We need 100,000 upper housings a year for a micro servo. Each covers the gears and fixes the servo to an airframe. Datum: centre of the lower joint, z up, in mm.

- Joint: 23.9 × 8.9; locating lips rise 0.6, set 0.7 in from the edge.
- Screws from below: 1.0 tapping, on 22 × 7, tips z 3.1.
- Output, x −6.1: 7.8 gear to z 7.65, then a 4.0 journal, 110 N at stall. A 44-degree lug, radius 2.6 to 3.9, reaches z 8.95; stop it 100 degrees each side of −x against 0.2 N m.
- Pin 1.2, x −0.9: top z 10.1, 60 N; 7.8 gears to z 3.8, then 4.04 across to z 7.85.
- Pin 0.8, x 3.7: top z 5.55; 5.4 gear to z 1.4.
- Motor pinion: x 7.0, to z 1.7.
- Horn hub: 6.2 across, above z 10.1; its arms sweep 10.7 out, above z 13.7.
- Airframe: mounting face z 0; screws on 29.6 centres, 5 mm washers.
- Label: 5.2 × 6.8 × 0.1, x 8.55.

Damp air, greased.

The gears reach different heights, so the roof follows them: flat at z 6.0 over the small gear, with a tower and a hump to z 9.7 over the tall ones. I mould it in PA6, as only about 0.35 mm of wall remains beside the 7.8 mm gears.

The output bearing hangs from the tower roof. It is 2.1 mm long, so 110 N gives 110 / (4.0 × 2.1) = 13 MPa. Two ledges beside it stop the lug on 1.5 mm².

The 1.2 mm pin needs more depth than the hump gives, so a pip outside carries its seat upward. The small pin ends in a boss that runs down as a half post; this backs the pin and limits its gear's float. Both seats have wide lead-ins, because the pins enter blind.

Lugs 1.3 mm thick span 33 mm. Open forks, 3.7 mm wide, accept the screws, and raised edges stiffen them outside the washers. The label lies in a 0.1 mm recess.

CAD program (build123d, mm):

```python
"""Top case. The joint, which is z 0 in the brief, lies at z = 17.8 here."""

import math
from build123d import *

CASE_L, CASE_W, CASE_H = 24, 9, 27
DRAFT = 0.5
SLOPE = math.tan(math.radians(DRAFT))
CORNER_R, EDGE_R = 0.7, 0.4
COVER_Z = 0.5  # the screw heads stand this proud of the cover
LOW_SEAM, SEAM, TOP_Z = 1.8, 17.8, 23.8
TOWER_Z = COVER_Z + CASE_H
TOP_WALL = 0.65
ROOF = 0.7
TOWER_ROOF = 0.6
DECK = 0.7
INNER_R = 0.25
DECK_Z = 17.0  # the deck lies under the seam, which gives the gears their height
DECK_UNDER, CEILING = DECK_Z - DECK, TOWER_Z - TOWER_ROOF
TOWER_D, HUMP_D, BUSH_D, BUSH_H = 10, 7.2, 6.4, 0.2
PIP_D, PIP_Z, BOSS_D, BOSS_Z = 2.6, 28.7, 2.0, 24.5
DIMPLE_D, DIMPLE_DEEP = 1.2, 0.08  # in the top of the pip
LUG_SPAN, LUG_T, FORK_W, FORK_X = 33, 1.3, 3.7, 14.8
RIB_W, RIB_Z, RIB_TOP_X, RIB_FOOT_X = 0.95, 20.3, 14.2, 15.2
LABEL_X, LABEL_L, LABEL_W, LABEL_R, LABEL_T = 8.55, 5.2, 6.8, 0.9, 0.1
WEB = 0.7
SCREW_X, SCREW_Y = 11, 3.5
SCREW_PLACES = [(i * SCREW_X, j * SCREW_Y) for i in (-1, 1) for j in (-1, 1)]
SCREW_PILOT = 0.8
SCREW_BOSS_D = 2.3
CENTRES = [3.3, 4.6, 5.2, 5.2, 5.2]
OUTPUT_X = -6.1
MAIN_PIN_X = OUTPUT_X + CENTRES[4]
FIRST_PIN_X = MAIN_PIN_X + CENTRES[1]
END_PLAY, BORE_PLAY, SEAT_PLAY, JOURNAL_PLAY, PASSING = 0.07, 0.03, 0.01, 0.07, 0.15
FACES, GAPS = [0.8, 0.8, 1.05, 1.85, 3.5], [0.35, 0.4, 0.35]  # of the five wheels, and between the last four
WHEEL_Z = [DECK_Z + PASSING + sum(FACES[1:k]) + sum(GAPS[: k - 1]) for k in (2, 1, 2, 3, 4)]  # their undersides; the first lies level with the third
GEAR_ROOM_D = 8.0
THRUST_D = 2.6
THRUST_H = 0.1
BORE_LEAD = 0.3
MAIN_PIN_D, MAIN_PIN_L, MAIN_PIN_Z = 1.2, 12.5, 15.4
FIRST_PIN_D, FIRST_PIN_L, FIRST_PIN_Z, FIRST_SEAT_Z = 0.8, 7, DECK_UNDER + 0.05, 22.0
OUTPUT_Z, OUTPUT_FACE = WHEEL_Z[4], FACES[4]
JOURNAL_D, BEARING_D = 4.0, 5.0  # its plain bearing hangs from the tower's roof and is 2.1 long
TRAVEL, OVERTRAVEL = 180, 10  # the command ends 10 degrees short of each stop
STOP_ANGLE = 44
LEDGE_T = 0.8
GEAR_TOPS = [WHEEL_Z[0] + FACES[0] + THRUST_H, WHEEL_Z[3] - END_PLAY, OUTPUT_Z - END_PLAY, OUTPUT_Z + OUTPUT_FACE + 2 * THRUST_H]
UP = (Align.CENTER, Align.CENTER, Align.MIN)


def half_l(z):
    return CASE_L / 2 + ((LOW_SEAM + SEAM) / 2 - z) * SLOPE


def half_w(z):
    return half_l(z) - (CASE_L - CASE_W) / 2


def level(z):
    return Plane.XY.offset(z)


def drafted(sketch, z0, z1, angle=DRAFT):
    """The sketch, which lies at z0, drawn to z1 and narrowing on the way."""
    prisms = [Solid.extrude(face, Vector(0, 0, z1 - z0)) for face in sketch.faces()]
    neutral = Plane((0, 0, z0), z_dir=(0, 0, z1 - z0))
    return Part([prism.draft([f for f in prism.faces() if abs(f.normal_at().Z) < 0.5], neutral, angle) for prism in prisms])


def case_body(z0, z1, inset=0):
    """The case's outline at z0, less inset all round, drafted toward z1."""
    with BuildSketch(level(z0)) as outline:
        RectangleRounded(2 * (half_l(z0) - inset), 2 * (half_w(z0) - inset), max(CORNER_R - inset, 0.35))
    return drafted(outline.sketch, z0, z1)


def screw_corners(d, z0, z1):
    """A round of diameter d at each screw, run out into its corner of the case and growing from z0 toward z1."""
    with BuildSketch(level(z0)) as corners:
        with Locations(*[(x + math.copysign(2 - d / 2, x), y + math.copysign(2 - d / 2, y)) for x, y in SCREW_PLACES]):
            RectangleRounded(4, 4, d / 2)
    return drafted(corners.sketch, z0, z1, -DRAFT)


def case_room(z0, z1, wall):
    """The hollow of a case part that is open at z0, with a screw boss in each corner."""
    body = case_body(z0, z1, wall).solid()
    return body.fillet(INNER_R, body.edges().group_by(Axis.Z)[-1]) - screw_corners(SCREW_BOSS_D, z0, z1 + DECK)


def round_on(x, y, d, z0, z1, mode=Mode.ADD, taper=DRAFT):
    """A boss or hole of diameter d at z0 that narrows toward z1."""
    far = d / 2 - abs(z1 - z0) * math.tan(math.radians(taper))
    with Locations(Plane((x, y, z0), x_dir=(1, 0, 0), z_dir=(0, 0, z1 - z0))):
        if taper:
            Cone(d / 2, far, abs(z1 - z0), align=UP, mode=mode)
        else:
            Cylinder(d / 2, abs(z1 - z0), align=UP, mode=mode)


def lead_in(x, y, d, z, way, size):
    """A 45 degree chamfer at the mouth of a hole that runs from z along way."""
    with Locations(Plane((x, y, z), x_dir=(1, 0, 0), z_dir=(0, 0, way))):
        Cone(d / 2 + size, d / 2 - size, 2 * size, align=UP, mode=Mode.SUBTRACT)


def at_height(part, z):
    return part.edges().filter_by(lambda e: all(abs((e @ t).Z - z) < 0.001 for t in (0, 0.5, 1)))


roof, wheel_top = TOP_Z - ROOF, OUTPUT_Z + OUTPUT_FACE
bearing, pin_boss, post = wheel_top + END_PLAY, GEAR_TOPS[3] + END_PLAY, GEAR_TOPS[0] + 2 * END_PLAY
with BuildPart() as above_top:
    with Locations((0, 0, TOP_Z)):
        Box(2 * CASE_L, 2 * CASE_W, 5, align=UP)
    for x, d in ((OUTPUT_X, TOWER_D), (MAIN_PIN_X, HUMP_D)):
        round_on(x, 0, d, TOP_Z, TOP_Z + 5, Mode.SUBTRACT)
with BuildPart() as lugs:
    with BuildSketch(level(SEAM), mode=Mode.PRIVATE) as plate:
        Rectangle(LUG_SPAN, 2 * half_w(SEAM))
    add(drafted(plate.sketch, SEAM, RIB_Z))
    with BuildSketch(level(SEAM)):
        with Locations((-FORK_X - 2, 0), (FORK_X + 2, 0)):
            SlotCenterToCenter(4, FORK_W)
    extrude(amount=LUG_T, mode=Mode.SUBTRACT)
    with Locations((0, 0, SEAM + LUG_T)):
        Box(2 * LUG_SPAN, 2 * (half_w(RIB_Z) - RIB_W), 2, align=UP, mode=Mode.SUBTRACT)
    with BuildSketch(Plane.XZ):
        for side in (-1, 1):
            Polygon(*[(side * x, z) for x, z in ((RIB_FOOT_X, SEAM + LUG_T), (LUG_SPAN, SEAM + LUG_T), (LUG_SPAN, RIB_Z), (RIB_TOP_X, RIB_Z))][::side], align=None)
    extrude(amount=CASE_W, both=True, mode=Mode.SUBTRACT)
    fillet([e for e in lugs.edges() if abs(e.center().X) > LUG_SPAN / 2 - 0.1 and e.center().Z > SEAM + 0.1], 0.2)
    fillet(at_height(lugs, RIB_Z).filter_by(Axis.Y), 0.5)
with BuildPart() as part:
    with BuildSketch(level(SEAM), mode=Mode.PRIVATE) as outline:
        Rectangle(2 * half_l(SEAM), 2 * half_w(SEAM))
    add(drafted(outline.sketch, SEAM, TOWER_Z))
    add(above_top.part, mode=Mode.SUBTRACT)
    add(lugs.part)
    fillet([e for e in part.edges() if abs(e.center().X) > SCREW_X and RIB_Z + 0.1 < e.center().Z < TOP_Z - 0.1], CORNER_R)
    fillet(part.edges().filter_by_position(Axis.X, OUTPUT_X + 3, MAIN_PIN_X).filter_by_position(Axis.Z, TOP_Z + 1, TOWER_Z - 1), 0.25)
    fillet(at_height(part, TOWER_Z), EDGE_R)
    fillet([e for e in at_height(part, TOP_Z) if abs((e @ 0.5).X) > SCREW_X + 0.5 or abs((e @ 0.5).Y) > half_w(TOP_Z) - 0.01], EDGE_R)
    for x, d, base, top in ((MAIN_PIN_X, PIP_D, TOWER_Z, PIP_Z), (FIRST_PIN_X, BOSS_D, TOP_Z, BOSS_Z)):
        round_on(x, 0, d, base, top)
        fillet(at_height(part, top), 0.3)
    round_on(MAIN_PIN_X, 0, DIMPLE_D, PIP_Z, PIP_Z - DIMPLE_DEEP, Mode.SUBTRACT, 60)
    round_on(OUTPUT_X, 0, BUSH_D, TOWER_Z, TOWER_Z + BUSH_H, taper=30)
    with BuildSketch(level(TOP_Z)):
        with Locations((LABEL_X, 0)):
            RectangleRounded(LABEL_L + 0.3, LABEL_W + 0.3, LABEL_R + 0.15)
    extrude(amount=-LABEL_T, mode=Mode.SUBTRACT)

    # Gear room; the side walls are scooped where the wheels pass
    add(case_room(SEAM, roof, TOP_WALL), mode=Mode.SUBTRACT)
    with BuildPart(mode=Mode.SUBTRACT):
        round_on(OUTPUT_X, 0, TOWER_D - 2 * ROOF, roof, CEILING)
        add(case_body(SEAM, CEILING, TOP_WALL + INNER_R), mode=Mode.INTERSECT)
    for x, top in ((OUTPUT_X, CEILING), (MAIN_PIN_X, roof)):
        round_on(x, 0, GEAR_ROOM_D + 2 * (top - SEAM) * SLOPE, SEAM, top, Mode.SUBTRACT)
    round_on(MAIN_PIN_X, 0, HUMP_D - 2 * ROOF, roof, CEILING, Mode.SUBTRACT)

    # Under the roofs: the output's bearing, two ledges for its lug, and a boss for each pin
    round_on(OUTPUT_X, 0, BEARING_D, CEILING, bearing)
    with BuildSketch(level(CEILING)):
        for side, edge in ((1, Align.MAX), (-1, Align.MIN)):
            with Locations(Location((OUTPUT_X, 0), side * (180 - TRAVEL / 2 - OVERTRAVEL - STOP_ANGLE / 2))):
                Rectangle(TOWER_D / 2 - ROOF + 0.1, LEDGE_T, align=(Align.MIN, edge))
    extrude(amount=wheel_top + PASSING - CEILING)
    round_on(MAIN_PIN_X, 0, THRUST_D, CEILING, pin_boss)
    round_on(FIRST_PIN_X, 0, FIRST_PIN_D + 2 * WEB, roof, FIRST_SEAT_Z)

    # The first pin's boss runs on as a half post, which backs the pin and keeps its gear down
    with BuildSketch(level(FIRST_SEAT_Z)):
        with Locations((FIRST_PIN_X, 0)):
            Circle(FIRST_PIN_D / 2 + WEB - 0.05)
            Rectangle(2, 3, align=(Align.MIN, Align.CENTER), mode=Mode.INTERSECT)
    extrude(amount=post - FIRST_SEAT_Z, taper=DRAFT)

    # Bore of the bearing, pin seats with a lead-in all round, and pilots for the case screws
    round_on(OUTPUT_X, 0, JOURNAL_D + JOURNAL_PLAY, bearing, TOWER_Z + BUSH_H, Mode.SUBTRACT, 0)
    lead_in(OUTPUT_X, 0, JOURNAL_D + JOURNAL_PLAY, bearing, 1, 0.1)
    for x, d, mouth, end in ((MAIN_PIN_X, MAIN_PIN_D, pin_boss, MAIN_PIN_Z + MAIN_PIN_L), (FIRST_PIN_X, FIRST_PIN_D, post, FIRST_PIN_Z + FIRST_PIN_L)):
        round_on(x, 0, d + SEAT_PLAY, mouth, end + PASSING, Mode.SUBTRACT, 0)
        lead_in(x, 0, d + BORE_PLAY, mouth, 1, BORE_LEAD)
    with BuildPart(mode=Mode.SUBTRACT):
        round_on(FIRST_PIN_X, 0, FIRST_PIN_D + 2 * BORE_LEAD, FIRST_SEAT_Z, FIRST_SEAT_Z + 2 * BORE_LEAD, taper=45)
        split(bisect_by=Plane.YZ.offset(FIRST_PIN_X), keep=Keep.BOTTOM)
    for x, y in SCREW_PLACES:
        round_on(x, y, SCREW_PILOT + 0.03, SEAM, roof, Mode.SUBTRACT)
        lead_in(x, y, SCREW_PILOT, SEAM, 1, 0.12)

result = part.part
```
